You are designing the mast-side wall of a carriage post on a stacker crane. This post's guide rollers all act through or beside it. Datum: middle of its bottom edge; y along the aisle, z up, post height 1,370.

- Front and back walls have inner faces at y = ±103.5.
- Four roller blocks sit on the mast side, at y = ±75.25, z = 300 and 910. Each takes two M16 bolts from inside the post, 76 above and below its centre, and up to 14 kN. A 14 mm hexagon key must reach each centre from inside.
- Two rollers, 220 in diameter and 52 wide, turn inside the post at z = 500 and 1,110, axes along y. They stand 64 out toward the mast and are fitted 8 off centre.
- A safety clamp takes M12 bolts from the mast side at y = ±80, z = 1,250 and 1,350, and brakes with 21 kN, which acts 86 out from the wall.

40 a year.

This wall has many openings and carries bolted parts, so it is 12.7 mm S355. That gives the safety clamp's M12 threads a full diameter of engagement in the plate itself, and no nuts are needed inside the post. Its four bolts share 21 kN, about 5 kN each in shear. As the force acts 86 out, it also tips the clamp with 1.8 kN m; over the 100 between the rows, that pulls the lower two bolts with about 9 kN each. On half the thread's cylinder, π × 12 × 12 / 2 = 226 mm², this is 40 N/mm², and S355 yields in shear at about 205, so the threads hold.

It is 207 wide and fits between the front and back walls.

The large rollers pass through two windows of 74 × 230 with corners of 8. The width leaves 11 each side of the 52 tread, enough for the 8 offset during fitting. Strips of 66 remain beside each window.

Each roller block has two 17.5 clearance holes for its M16 bolts and a 31 hole between them for the key. The part is symmetrical about its centreline, so both posts use it. Laser cutting makes outline and windows; the holes are finished and tapped in a jig.

The model, in FreeCAD:

```python
"""Post inner, drawn lying flat: x runs along the aisle (the brief's y), y up the post (its z), and z through the plate.

The origin is the middle of the bottom edge; the heights below count from the aisle's floor, with that edge at CARRIAGE_Z.
"""

import FreeCAD as App
import Part
from FreeCAD import Vector

BOTH = (-1, 1)
T10 = 9.53
T13 = 12.7
ROLLER_X = 75.25
BLOCK_BOLTS = [(0, -76), (0, 76)]
CARRIAGE_Z = 5760
POST_H = 1370
POST_D = 226
FACE_ROLLER_Z, SIDE_ROLLER_Z = (6060, 6670), (6260, 6870)
SIDE_ROLLER_D = 220
CLAMP_Z, CLAMP_BOLTS = 7060, [(s * 80, t * 50) for s in BOTH for t in BOTH]


def panel(w, h, r=3, at=(0, 0)):
    box = Part.makeBox(w, h, T13, Vector(at[0] - w / 2, at[1] - h / 2, 0))
    return box.makeFillet(r, [e for e in box.Edges if e.BoundBox.ZLength > T13 / 2])


def holes(d, points=((0, 0),), about=(0, 0)):
    """Through holes along z."""
    return [Part.makeCylinder(d / 2, T13 + 2, Vector(about[0] + u, about[1] + v, -1)) for u, v in points]


def block_seats(v, bolt_hole, key_hole):
    """Holes at the bolts of a pair of roller blocks, and for the keys that turn their eccentrics from behind."""
    cuts = []
    for s in BOTH:
        cuts += holes(bolt_hole, BLOCK_BOLTS, (s * ROLLER_X, v))
        cuts += holes(key_hole, [(s * ROLLER_X, v)])
    return cuts


part = Part.makeBox(POST_D - 2 * T10, POST_H, T13, Vector(T10 - POST_D / 2, 0, 0))
cuts = []
for z in SIDE_ROLLER_Z:
    cuts.append(panel(74, SIDE_ROLLER_D + 10, 8, (0, z - CARRIAGE_Z)))
for z in FACE_ROLLER_Z:
    cuts += block_seats(z - CARRIAGE_Z, 17.5, 31)
cuts += holes(12, CLAMP_BOLTS, (0, CLAMP_Z - CARRIAGE_Z))

result = part.cut(cuts)
Part.show(result)
```
